This pulley turns a robot's hollow forearm shaft, and the next shaft inside runs on a bearing within it. Datum: belt middle, positive toward the hand.

The hollow steel shaft has a 25.01 mm seat and a 21 mm bore. It ends at +10.75 mm and has a flat, 0.5 mm deep, at +16.75. A ball bearing's inner ring begins at +22.75 and needs a shoulder. Behind the shaft's end, from −5.5 to +10.5 mm, sits a drawn-cup needle bearing, 26 mm outside and 16 long, which carries a separate 20 mm shaft. Only its fit may hold it.

The belt is HTD 5M, 9 mm wide. The motor's pulley has 24 teeth and runs 1:1, 40 mm away, with a 41 mm rim at the belt's rear edge. Another pulley begins at −8 mm.

Peak torque is 3.9 N m, and the room reaches 70 °C. 1,200 a year.

Two press fits at 70 °C decide the material. Over 50 K an aluminium bore grows 0.014 mm more than steel at this size, which would leave the needle cup 0.006 of its 0.02 mm grip. I turn the pulley from C45 and mill the grooves.

The 24.98 mm bore is pressed 12 mm onto the shaft. With 0.03 mm of interference and a friction of 0.12 it holds about 35 N m, against 3.9 at peak, so a key isn't needed. An M4 set screw on the flat backs it up.

From the rear a 25.98 mm seat takes the needle cup. Between it and the grooves 3.3 mm of steel is left; a 20-tooth pulley would have had almost nothing there.

The 32 mm hub reaches forward to the ball bearing and is its shoulder. The one rim, 41 mm across, guards the belt's front edge; a second would foul the motor pulley's at 40 mm centres.

The part in CadQuery (millimetres):

```python
"""A4 shaft pulley. Pressed on its shaft, it holds the needle bearing of the A5 shaft.
Height 0 is the belt's middle, but z runs away from the hand: the brief's places change sign here."""

import math
import cadquery as cq

PLAY = 0.02  # comes off the bore of a pulley that grips its shaft
CUP_TIGHT = 0.02  # comes off the seat of a drawn cup needle bearing, which only its fit holds: N6
BELT_PITCH = 5
A4_TEETH = 24
PULLEY_FACE = 11.5
PULLEY_RIM_T = 1.5
PULLEY_RIMS = {A4_TEETH: 41}
PITCH_LINE = 0.57
GROOVE_W, GROOVE_DEPTH, TOOTH_TIP_R = 3.2, 2.2, 0.5  # HTD 5M: the round tips clear the roots of the belt's teeth
A4_BELT_X = -10.25
A4_BEARING_X = 12.5
A4_SHAFT_SEAT = 25
NEEDLES = {"HK2016-2RS": (20, 26, 16)}
PULLEY_LOW = -PULLEY_FACE / 2 - PULLEY_RIM_T
A4_PULLEY_SCREW = 6


def pitch_radius(teeth):
    return BELT_PITCH * teeth / (2 * math.pi)


def pulley_teeth(teeth):
    """Round grooves, the first on +x, between rounded tips."""
    tip = pitch_radius(teeth) - PITCH_LINE
    return (
        cq.Sketch()
        .circle(tip)
        .parray(tip - GROOVE_DEPTH + GROOVE_W / 2, 0, 360, teeth)
        .circle(GROOVE_W / 2, mode="s")
        .reset()
        .vertices()
        .fillet(TOOTH_TIP_R)
    )


bore = A4_SHAFT_SEAT - PLAY
hub = 32
below = A4_BEARING_X - A4_BELT_X + PULLEY_LOW  # hub beyond the rim
screw = A4_PULLEY_SCREW  # from the hub's end to its set screw
relief = (NEEDLES["HK2016-2RS"][1] - CUP_TIGHT, NEEDLES["HK2016-2RS"][2] + 0.3)  # a wider bore from above: diameter, depth

rim = (
    cq.Workplane("XY", origin=(0, 0, PULLEY_LOW))
    .circle(PULLEY_RIMS[A4_TEETH] / 2)
    .extrude(PULLEY_RIM_T)
    .edges("%CIRCLE")
    .chamfer(0.3)
)
teeth = (
    cq.Workplane("XY", origin=(0, 0, -PULLEY_FACE / 2))
    .placeSketch(pulley_teeth(A4_TEETH))
    .extrude(PULLEY_FACE)
)
pulley = (
    cq.Workplane("XY", origin=(0, 0, PULLEY_LOW - below))
    .circle(hub / 2)
    .extrude(below)
    .union(rim)
    .union(teeth)
)

# the bore, with the needle bearing's seat above
pulley = pulley.faces(">Z").workplane(origin=(0, 0, 0)).cboreHole(bore, *relief)
pulley = pulley.faces("<Z").edges().chamfer(0.3)
mouth = relief[0] / 2 + 0.5
pulley = (
    pulley.faces(">Z")
    .edges(
        cq.selectors.BoxSelector(
            (-mouth, -mouth, PULLEY_FACE / 2 - 0.1),
            (mouth, mouth, PULLEY_FACE / 2 + 0.1),
            boundingbox=True,
        )
    )
    .chamfer(0.3)
)

# set screw: radial, on +x, through one wall of the hub
set_screw = (
    cq.Workplane("YZ", origin=(hub / 2, 0, PULLEY_LOW - below + screw))
    .circle(4 / 2)
    .extrude(-(hub / 2 - bore / 4))
)

result = pulley.cut(set_screw)
```
